The user of a bag sealer sets the embossing pressure by hand, with a knob on a vertical M8 x 40 hexagon bolt (head 13 mm across flats, 5.3 mm high) that pushes a spring with up to 85 N. The bolt must reach 25 mm below the knob's lower face, and that face is also the end stop: after 9 mm of travel it meets a fixed steel bush, 10.9 mm across, whose top stands 1 mm above a sheet guard. A guard screw with an 8 mm head stands 20 mm in front of the bolt's axis, its top 3.1 mm above the bush, and a screwdriver must reach it from above past the knob; 3,000 a year, used in dry packing rooms.

Turning the bolt against 85 N takes about 0.2 x 85 x 8 = 136 N mm, which is 9 N at a radius of 15.5 mm: easy for two fingers. So the grip is 31 mm across, with seven flutes 2.5 mm deep. It leaves 4.5 mm to the axis of the guard screw, enough for a screwdriver's blade.

The knob is bakelite, moulded round the bolt's head. It sets hard and hardly creeps, so the hexagon stays tight, with more than 5 mm of material outside its corners and 3.7 mm above it.

The head lies 15 mm above the lower face, which leaves 25 mm of the 40 mm bolt below. A neck 12 mm high, 16 mm across at its foot, covers the bush and makes the stop. It also keeps the grip 8.9 mm above the guard screw's head when the knob is right down. The sides have draft for the mould.

The part in CadQuery (millimetres):

```python
"""Pressure knob."""

import math
import cadquery as cq

M8 = 8
KNOB_LOBES = 7
PRESS_KNOB_D, PRESS_KNOB_H, PRESS_FLUTE, PRESS_FLUTE_DEEP, PRESS_NECK_D, PRESS_NECK = 31, 12, 11, 2.5, 16, 12
PRESS_HEAD_Z = 15


def polar(r, angle):
    return r * math.cos(math.radians(angle)), r * math.sin(math.radians(angle))


def fluted(d, count, flute, deep, blend):
    """The outline of a grip: a circle with round flutes."""
    r = d / 2 + flute / 2 - deep
    angles = [360 * i / count for i in range(count)]
    return (
        cq.Sketch()
        .circle(d / 2)
        .push([cq.Location((*polar(r, a), 0), (0, 0, a)) for a in angles])
        .circle(flute / 2, mode="s")
        .reset()
        .vertices()
        .fillet(blend)
        .reset()
    )


grip = (
    cq.Workplane("XY")
    .workplane(offset=PRESS_NECK)
    .placeSketch(fluted(PRESS_KNOB_D, KNOB_LOBES, PRESS_FLUTE, PRESS_FLUTE_DEEP, 2))
    .extrude(PRESS_KNOB_H, taper=1)
    .faces(">Z")
    .edges()
    .fillet(1.2)
)

neck = (
    cq.Workplane("XZ")
    .polyline([(0, 0), (PRESS_NECK_D / 2, 0), ((PRESS_NECK_D + 1.5) / 2, PRESS_NECK), (0, PRESS_NECK)])
    .close()
    .revolve(360, (0, 0, 0), (0, 1, 0))
    .faces("<Z")
    .edges()
    .fillet(1)
)

# moulded round the bolt's head
head = (
    cq.Workplane("XY")
    .workplane(offset=PRESS_HEAD_Z)
    .polygon(6, 2 * 13 / math.sqrt(3))
    .extrude(5.3)
)
bore = cq.Workplane("XY").circle(M8 / 2).extrude(PRESS_HEAD_Z)

result = grip.union(neck).cut(head).cut(bore)
```
